- Pivot of a foot pedal's treadle; 20,000 a year, 1 million small swings of 2.3°.
- Positions along the axis, from the pedal's centre line, mm.
- Base supports it from below on saddles 4 wide at ±42.5. It must reach through walls at ±52.8 to ±54.8, which hold it down, and end inside the outer face at -65.3.
- Treadle bears on it at ±39.3 and ±46.7, on both sides of each saddle.
- Bores will be made 0.2 larger than the pin.
- Somebody standing on the treadle: 800 N down, all at one saddle (rear corner), or 320 N up, shared by both sides (front).
- It is pushed in from the negative side. A 3 mm dowel then crosses it at right angles at -61.2, with its axis 2.8 from the pin's axis, and must stop it moving endways. The pin may turn.
- Dry rooms.

Bending settles the diameter. At one saddle the treadle bears 3.2 and 4.2 mm from the centre: 800 x 3.2 x 4.2/7.4 = 1,450 N·mm. Lifted, each side carries 160 N about 10.8 mm from its wall: 1,730 N·mm. In a 4 mm pin that gives about 275 MPa, within drawn free-cutting steel at roughly 400 MPa. A 3 mm pin would see about 650 MPa and bend.

The length is 121 mm, from 0.5 mm inside the outer face to just past the far wall.

A groove 3.6 mm from one end takes the dowel. It is 3.2 mm wide and 2.4 mm across at its bottom, which clears the dowel by 0.1 mm. Since it runs all round, the pin needs no lining up and can turn.

Bright 4 mm rod needs no turning on its diameter. It is sawn, faced, grooved close to the collet and zinc plated. Chamfers of 0.4 mm help it through the bores.

CAD program (CadQuery, mm):

```python
"""Hinge pin, along Z. Z = 0 is the end near the groove, which lies at PIN_X from the pedal's centre line."""

import cadquery as cq

PIN_D = 4
PIN_L = 121
PIN_X = -64.8
PIN_CHAMFER = 0.4
LOCK_X = -61.2
GROOVE_D = 2.4
GROOVE_W = 3.2

pin = (
    cq.Workplane("XY")
    .circle(PIN_D / 2)
    .extrude(PIN_L)
    .edges("%CIRCLE")
    .chamfer(PIN_CHAMFER)
)

groove = (
    cq.Workplane("XY", origin=(0, 0, LOCK_X - PIN_X - GROOVE_W / 2))
    .circle(PIN_D)
    .circle(GROOVE_D / 2)
    .extrude(GROOVE_W)
)

result = pin.cut(groove)
```
